A hinged lid needs help over the first part of its travel. Please design the spring for the left end of the hinge: about 200 N mm with the lid shut, fading to nothing at 45 degrees open.

All positions are from the hinge axis. A fixed 6 mm collar runs along the axis, and between the lid's lug and a set screw there are 10.4 mm of length. The housing offers a vertical hole, 1.7 mm across, 4.75 mm behind the axis, which opens 8.8 mm below it and goes right through, 4.2 mm deep. The lid offers the underside of a bar, 5.45 mm above the axis when shut, from 9 to 21 mm forward. The hole lies toward the lug at the unit's middle, its centre 1.3 mm from that lug, and the bar spans the whole length.

It sees ethanol and condensation, and the lid opens some ten times a day. 1,500 a year.

A torsion coil round the collar fits the space. The housing's hole sets two sizes: wire of 1.4 mm enters it with 0.3 mm of play, and a mean coil radius of 4.75 mm with the lid shut lets the leg run straight down into it. The bore is then 8.1 mm, a loose fit over the 6 mm collar. Free, the radius is 4.9 mm, and the loose bore lets the coil shift by the 0.15 mm that the leg needs to enter.

With 4.125 turns at 9.8 mm mean diameter the rate is 187,000 x 1.4⁴ / (64 x 9.8 x 4.125) = 278 N mm per radian. Wound by 45 degrees, that gives 218 N mm, at a plain bending stress of about 810 MPa, which hard-drawn 301 stands. It also resists ethanol and damp.

At 1.7 mm pitch the coil is 8.4 mm long, inside the 10.4 mm available, and its turns don't rub. One leg goes 13 mm down into the housing. The other, with the lid shut, runs 17 mm forward from the coil's top, under the lid's bar. Shutting the lid winds the coil tighter, the right direction for a torsion spring.

The model shows the spring in its free shape: 4.125 turns at 9.8 mm mean diameter, with the forward leg rising at 45 degrees. Shutting the lid winds it to 4.25 turns at 9.5 mm and brings that leg level. A spring made to the wound shape would give no lift at all.

The model, in CadQuery:

```python
"""Left hinge spring, drawn in its free shape; shutting the lid winds it by 45 degrees.

One leg stands in the housing, the other lifts the lid frame.
"""

import cadquery as cq

COIL_R = 4.9
COIL_WIRE = 1.4
COIL_PITCH = 1.7
COIL_TURNS = 4.125
COIL_LEGS = (13, 17)
hand = -1

coil = cq.Wire.makeHelix(COIL_PITCH, COIL_PITCH * COIL_TURNS, COIL_R, lefthand=hand > 0)
start, end = coil.startPoint(), coil.endPoint()
forward = cq.Vector(hand * end.y, -hand * end.x, 0).normalized()  # rises at 45 degrees
wire = cq.Wire.assembleEdges(
    [
        cq.Edge.makeLine(start - cq.Vector(0, -hand * COIL_LEGS[0], 0), start),
        *coil.Edges(),
        cq.Edge.makeLine(end, end + forward.multiply(COIL_LEGS[1])),
    ]
)
path = wire.moved(cq.Plane((0, 0, 0), (0, -1, 0), (hand, 0, 0)).location)

spring = (
    cq.Workplane(cq.Plane(path.startPoint(), normal=path.tangentAt(0)))
    .circle(COIL_WIRE / 2)
    .sweep(path, isFrenet=True, transition="transformed")
)

result = spring
```
